A flat link rocks the front leg of a toy puppy, and this part turns the link's push into the leg's swing. Distances along the shoulder's axis are from the puppy's middle plane, outward.

- Inner bearing: a seat of 6.4 mm bore, from 4.5 to 7.3 mm, open at the top until a cap closes it.
- Link: from 10.4 to 12.4 mm, with an eye of 3.2 mm bore, 10.5 mm from the axis.
- Leg's stub: a 4.6 mm square with two sides parallel to the line from axis to eye. It starts at 12.7 mm and reaches 5 mm inward, narrowing by 1 degree a side. On its axis is a pilot hole for a 2 mm tapping screw, 8 mm long.
- The next bearing starts at 12.9 mm.
- Motion: about 8 degrees each way, twice a second.
- Worst load: a child forces the leg with 0.45 N m, which puts 43 N on the eye.

Two go into each puppy, 200,000 a year, and one shape must serve left and right.

With 43 N on a 3 mm pin, and a swing repeated for hours, stiffness matters more than looks. I mould it in PA6 with 30% glass.

The arm is 2.7 mm thick and 5 mm wide and lies just inside the link. At the hub's edge it sees 43 N x 6.5 mm, about 25 MPa. The pin stands out only as far as the link needs, so the load acts 1.2 mm from its root: 19 MPa. Its end is chamfered to find the eye.

Inward, a journal of 6.2 mm runs in the seat with 0.1 mm of play all round. Outward, an 8 mm hub surrounds the leg's square with at least 0.9 mm at the corners. The socket tapers like the square and leaves it only 0.03 mm a side, so there is little play in the swing, and the screw clamps the two together. The screw goes in from the journal's end through a 2.3 mm hole.

Turned by half a turn about the vertical, the same piece fits the other side.

The part in FreeCAD (millimetres):

```python
"""Front lever. Takes the shoulder's square. Its axis is x, and its arm points down."""

import math
import FreeCAD as App
import Part
from FreeCAD import Vector

DRAFT = 1.0
CLEAR = 2.3
SEAT_INNER = (4.5, 7.3)
SEAT_OUTER = (12.9, 14.6)
FRONT_LEVER = 10.5
PIN_D = 3
LINK_X = (10.4, 12.4)
SHOULDER_D, SHOULDER_SQUARE, SHOULDER_HUB_D = 6.2, 4.6, 8.2
X = Vector(1, 0, 0)


def pegs(points, way, d, length, draft=DRAFT):
    """Bosses, pins or holes: d across at each point, and wider by the draft along way."""
    if draft:
        wide = d / 2 + length * math.tan(math.radians(draft))
        return [Part.makeCone(d / 2, wide, length, Vector(*p), way) for p in points]
    return [Part.makeCylinder(d / 2, length, Vector(*p), way) for p in points]


def slot(x, length, width):
    """A slot's face across the body at x, from the axis down to length."""
    r = width / 2
    a, b = Vector(x, r, 0), Vector(x, r, -length)
    c, d = Vector(x, -r, -length), Vector(x, -r, 0)
    return Part.Face(Part.Wire([
        Part.LineSegment(a, b).toShape(),
        Part.Arc(b, Vector(x, 0, -length - r), c).toShape(),
        Part.LineSegment(c, d).toShape(),
        Part.Arc(d, Vector(x, 0, r), a).toShape(),
    ]))


def rounded_square(x, size, r):
    """A square's wire across the body at x, with its corners rounded to r."""
    h = size / 2
    c = h - r
    m = c + r * math.sqrt(0.5)
    edges = []
    # each side and the corner after it, a quarter turn at a time
    for cos, sin in ((1, 0), (0, 1), (-1, 0), (0, -1)):
        def at(y, z):
            return Vector(x, y * cos - z * sin, y * sin + z * cos)

        edges.append(Part.LineSegment(at(h, -c), at(h, c)).toShape())
        edges.append(Part.Arc(at(h, c), at(m, m), at(c, h)).toShape())
    return Part.Wire(edges)


arm, end = SEAT_INNER[1] + 0.2, SEAT_OUTER[0] - 0.2
lever = slot(arm, FRONT_LEVER, 5).extrude(X * (LINK_X[0] - 0.2 - arm))
lever = lever.multiFuse(
    pegs([(end, 0, 0)], X * -1, SHOULDER_HUB_D - 0.2, end - arm)
    + pegs([(SEAT_INNER[0] + 0.2, 0, 0)], X, SHOULDER_D, arm - SEAT_INNER[0] - 0.2, draft=0)
    + pegs([(arm, 0, -FRONT_LEVER)], X, PIN_D, LINK_X[1] + 0.2 - arm, draft=0)
).removeSplitter()

# the pin's tip
tip = [e for e in lever.Edges
       if e.CenterOfMass.x > LINK_X[1] and abs(e.CenterOfMass.z + FRONT_LEVER) < 0.01]
lever = lever.makeChamfer(0.3, tip)

# the shoulder's square, narrower by the draft towards its floor
floor = arm + 0.1
inset = (end - floor) * math.tan(math.radians(DRAFT))
square = Part.makeLoft([
    rounded_square(end, SHOULDER_SQUARE + 0.06, 0.5),
    rounded_square(floor, SHOULDER_SQUARE + 0.06 - 2 * inset, 0.5 - inset),
], True, True)
lever = lever.cut(square)
lever = lever.cut(pegs([(0, 0, 0)], X, CLEAR, end, draft=0))

result = lever
Part.show(result)
```
